We need the piece that stands behind each of the four vertical seams in a robot's round plastic shell and holds both panel edges. Heights count from the top of the base plate, radii from the robot's vertical axis.

- Base plate: two 4.5 mm holes at 195 mm, 8 mm either side of the seam's plane.
- Inner cover: underside 160.7 mm up, one countersunk M4 hole at radius 200 mm.
- Panels: flat backs at 218.5 mm, with 3.4 mm holes 5.8 mm either side of the seam, 47 and 97 mm up.
- Seam strip: two snap hooks, 6 mm wide, at 31 and 113 mm. Their shanks reach 1.5 mm away from each other, with 0.65 mm barbs.

The panels' ledges leave 34 mm of width. It carries only panel edges and cover, a few newtons; the payload goes elsewhere. Indoor use, 3,200 a year.

Every neighbour is a flat face at a right angle to the next, so one strip folded into a C meets them all: base, panels and cover. I cut it by laser from 1.9 mm DC01 and fold it, which needs no tool of its own, and zinc-plate it.

It is 30 mm wide, inside the 34 mm between the ledges. Both flanges are 32 mm long, which puts the screw holes well clear of the bends and leaves metal beyond them. Two screws in the foot keep it from twisting.

An M4 thread would get less than three turns in this sheet, so all seven screw holes are sized for clinch nuts: 5.4 mm for M4 and 4.2 mm for M3.

The strip's hooks pass through two windows of 6.4 x 3.1 mm. Their barbs catch about 0.6 mm behind the edge, so the sheet itself is the latch.

The part in CadQuery (millimetres):

```python
"""Upright. z counts from the floor, 103.04 mm below the top of the base plate; the robot's vertical axis is x = y = 0, and the seam lies toward -y."""

import cadquery as cq

SHEET = 1.9
PLATE = 2.28
THICK = 3.04
CLINCH = {3: (4.2, 6.3, 1.5), 4: (5.4, 7.9, 2), 5: (6.4, 8.7, 2), 6: (8.7, 11, 4)}  # self-clinching nuts: shank, body, height
DRUM_Z = 266
FRAME_Z = DRUM_Z - PLATE
COVER_SCREW_R = 200
LAND_R = 221
LAND_T = 2.5
PANEL_SCREW_T = 5.8
PANEL_SCREW_ZS = (150, 200)
HOOK_ZS = (134, 216)
HOOK_OFFSET = 1.5
HOOK_W = 6
PANEL_SCREWS = [(s * PANEL_SCREW_T, z) for s in (1, -1) for z in PANEL_SCREW_ZS]
CASTER_H = 100
BASE_Z = CASTER_H
BASE_TOP = BASE_Z + THICK
UPRIGHT_R, UPRIGHT_W, UPRIGHT_TAB, UPRIGHT_SCREW = LAND_R - LAND_T, 30, 32, (8, 195)
UPRIGHT_FEET = [(s * UPRIGHT_SCREW[0], -UPRIGHT_SCREW[1]) for s in (1, -1)]


def channel(inset, radius):
    """Block with its two outward edges rounded, inset from the outside of the upright."""
    return (
        cq.Workplane("XY", origin=(0, inset - UPRIGHT_R, BASE_TOP + inset))
        .box(UPRIGHT_W, UPRIGHT_TAB - inset, FRAME_Z - BASE_TOP - 2 * inset, centered=(True, False, False))
        .edges("|X and <Y")
        .fillet(radius)
    )


# sheet bent with an inside radius of its thickness
upright = channel(0, 2 * SHEET).cut(channel(SHEET, SHEET))

front = cq.Workplane("XZ", origin=(0, -UPRIGHT_R, 0))
panel_screws = front.pushPoints(PANEL_SCREWS).circle(CLINCH[3][0] / 2).extrude(-SHEET)
hooks = front.pushPoints([(0, z) for z in HOOK_ZS]).rect(HOOK_W + 0.4, 2 * HOOK_OFFSET + 0.1).extrude(-SHEET)

cover_screw = (
    cq.Workplane("XY", origin=(0, -COVER_SCREW_R, FRAME_Z))
    .circle(CLINCH[4][0] / 2)
    .extrude(-SHEET)
)
feet = (
    cq.Workplane("XY", origin=(0, 0, BASE_TOP))
    .pushPoints(UPRIGHT_FEET)
    .circle(CLINCH[4][0] / 2)
    .extrude(SHEET)
)

result = upright.cut(panel_screws).cut(hooks).cut(cover_screw).cut(feet)
```
